One section of a spray bar is wanted, 400 a year. It feeds clean water to two fan nozzles in front of a roller brush, in full sun and spray.

The datum is its outer end, which is closed by a glued cap with a 20 mm socket. The other end goes into a glued union, also 20 mm, whose inner stop is 757 mm away. Snap clips for 20 mm pipe hold it at 138 and 663 mm. The nozzles clamp round the pipe at 195 and 530 mm, facing the same way, and seal with an O-ring round their inlets; each passes 0.57 L/min.

Working pressure is 3 bar, but a shut hose can put 6 bar on it.

Cap, union, clips and nozzles all fit standard 20 mm pressure pipe, and solvent cement needs PVC. So this is PVC-U pipe, sawn to 757 mm, chamfered and drilled; nothing has to be tooled.

With a 2 mm wall, 6 bar makes a hoop stress of 0.6 x 16 / (2 x 2) = 2.4 MPa. Even three times that at the edge of a hole stays modest for PVC-U.

The two nozzle holes are 6 mm, in line, at 195 and 530 mm, and go through one wall only, so nothing leaks out at the back. At 0.57 L/min the water passes them at about 0.3 m/s, so they take hardly any pressure from the nozzles. Left as sawn, the ends' sharp edges would scrape the cement off the socket's wall. So each end has an outside chamfer, 2 mm long and at 15 degrees to the pipe's axis. It takes 2 x tan 15° = 0.54 mm off the wall at the end face, and leaves 1.46 mm there.

The part in FreeCAD (millimetres):

```python
"""Long pipe, along Z: its outer end, the brief's datum, is at z = -1245, and the end in the union at z = -488."""

import math
import FreeCAD as App
import Part
from FreeCAD import Vector

PIPE_D = 20
PIPE_WALL = 2
PIPE_HOLE = 6
CHAMFER_L, CHAMFER_ANGLE = 2, 15  # outside, at both ends, so that they don't scrape the cement off their sockets; the angle is to the axis
PIPE_ENDS = (-1245, 1138)
UNION_Z = -480
COUPLER_STOP = 8
NOZZLE_Z = [-1050 + 335 * k for k in range(7)]
X = Vector(1, 0, 0)
Z = Vector(0, 0, 1)

z0, z1 = PIPE_ENDS[0], UNION_Z - COUPLER_STOP
outer, bore = PIPE_D / 2, PIPE_D / 2 - PIPE_WALL
chamfer = CHAMFER_L * math.tan(math.radians(CHAMFER_ANGLE))  # its depth into the wall

# Half the section of the pipe, to be revolved about Z
points = [
    (bore, z0),
    (outer - chamfer, z0),
    (outer, z0 + CHAMFER_L),
    (outer, z1 - CHAMFER_L),
    (outer - chamfer, z1),
    (bore, z1),
]
section = Part.Face(Part.makePolygon([Vector(x, 0, z) for x, z in points + points[:1]]))
pipe = section.revolve(Vector(0, 0, 0), Z, 360)

# Nozzle holes, through the wall on the +X side only
holes = [Part.makeCylinder(PIPE_HOLE / 2, PIPE_D, Vector(0, 0, z), X) for z in NOZZLE_Z if z0 < z < z1]

result = pipe.cut(holes)
Part.show(result)
```
